Each front wheel of a robot mower is steered by a gear on its upright kingpin, a 17 mm round with two flats 14 apart. Heights are above the ground. The gear stands on a bearing's inner ring, 22.8 outside, at z 157, below the next bearing at z 171; outside a radius of 14.5 the case rises to z 159.5. It meshes at 36 mm centres with a pinion of module 1, 14 teeth and 20°, shifted out by 0.2, at z 161 to 170.5.

The wheel turns 72° one way and 45° the other. Opposite the pinion a 9 mm post stands 27 mm from the kingpin and should stop the gear at 78°; a rib beside it, at 24 to 28 radius, reaches 37° round and should stop it at 50°. Torque is 9.8 N m, at peak 15.7. The need is 24,000 a year, for left and right alike.

The centres leave 58 teeth for the gear, shifted in by 0.2 to match the pinion. A full gear would be 29.8 mm in radius and run into the post at 27, and the wheel never turns that far. So I keep 30 teeth, about 186°, and leave the rest open. At 78° some two teeth are still beyond the mesh, and the sector's two ends serve as the stops.

Flat teeth, a shaped bore and 24,000 a year suit pressing and sintering; hardening makes it last. It is pressed in two levels: teeth 9.5 mm wide, and below them a 22 mm hub, 4 mm high, that stands on the bearing's ring and lifts the teeth over the case.

At peak the teeth carry 15.7 N m/0.029 m = 541 N, about 140 MPa at the root. The bore has the kingpin's two flats with 0.1 mm of play and bears over 13.5 mm, at some 75 MPa. The shape is symmetrical, so one piece fits both sides.

The model, in FreeCAD:

```python
"""Steering sector."""

import math
import FreeCAD as App
import Part
from FreeCAD import Vector

B6003 = (17, 35, 10)
KINGPIN_Z = dict(foot=120, knuckle=136, bearing=147, gear=157, upper=171, clip=179, top=188)
KINGPIN_FLATS = 14
MODULE = 1
SECTOR_TEETH = 58
GEAR_Z = (161, 170.5)
SECTOR_HUB = 22
PINION_SHIFT = 0.2


def hole(x, y, z0, z1, d):
    return Part.makeCylinder(d / 2, z1 - z0, Vector(x, y, z0))


def double_d(d, flats, z0, z1):
    """A round with two flats, which face y."""
    return hole(0, 0, z0, z1, d).common(Part.makeBox(2 * d, flats, z1 - z0, Vector(-d, -flats / 2, z0)))


def gear_edges(teeth, numbers, shift, backlash=0.08):
    """Involute teeth of 20 degrees, counted from the one on +x."""
    pitch = MODULE * teeth / 2
    base, root, tip = pitch * math.cos(math.radians(20)), pitch - (1.25 - shift) * MODULE, pitch + (1 + shift) * MODULE

    def involute(r):
        a = math.acos(min(base / r, 1))
        return math.tan(a) - a

    def half(r):
        return ((math.pi + 4 * shift * math.tan(math.radians(20))) * MODULE - backlash) / 4 / pitch + involute(pitch) - involute(r)

    def at(r, a):
        return Vector(r * math.cos(a), r * math.sin(a), 0)

    low, edges = max(base, root + 0.2), []
    for k in numbers:
        mid = 2 * math.pi * k / teeth
        up, down = ([at(r, mid + s * half(r)) for r in (low, (low + tip) / 2, tip)] for s in (-1, 1))
        start, end = at(root, mid - half(low)), at(root, mid + half(low))
        if edges:
            edges.append(Part.makeLine(edges[-1].Vertexes[-1].Point, start))
        edges += [
            Part.makeLine(start, up[0]),
            Part.Arc(*up).toShape(),
            Part.makeLine(up[2], down[2]),
            Part.Arc(*down[::-1]).toShape(),
            Part.makeLine(down[0], end),
        ]
    return edges


def sector_plate():
    """Half a gear, open toward +x, with a gap between two teeth toward the pinion, at -x. One end meets the post at 78 degrees, and the other end the rib beside it at 50 the other way, with the teeth still in mesh."""
    edges = gear_edges(SECTOR_TEETH, [k + 0.5 for k in range(SECTOR_TEETH // 4, 3 * SECTOR_TEETH // 4 + 1)], -PINION_SHIFT)
    a, b, hub = edges[-1].Vertexes[-1].Point, edges[0].Vertexes[0].Point, 13
    low, high = Vector(2, -hub, 0), Vector(2, hub, 0)
    edges += [Part.makeLine(a, low), Part.Arc(low, Vector(hub, 0, 0), high).toShape(), Part.makeLine(high, b)]
    face = Part.Face(Part.Wire(edges))
    face.translate(Vector(0, 0, GEAR_Z[0]))
    plate = face.extrude(Vector(0, 0, GEAR_Z[1] - GEAR_Z[0]))
    corners = [e for e in plate.Edges if abs(e.CenterOfMass.x - 2) < 0.01 and abs(abs(e.CenterOfMass.y) - hub) < 0.01]
    return plate.makeFillet(2, corners)


sector = sector_plate()
sector = sector.fuse(hole(0, 0, KINGPIN_Z["gear"], GEAR_Z[0], SECTOR_HUB)).removeSplitter()
sector = sector.cut(double_d(B6003[0] + 0.1, KINGPIN_FLATS + 0.1, KINGPIN_Z["gear"], GEAR_Z[1])).removeSplitter()

result = sector
Part.show(result)
```
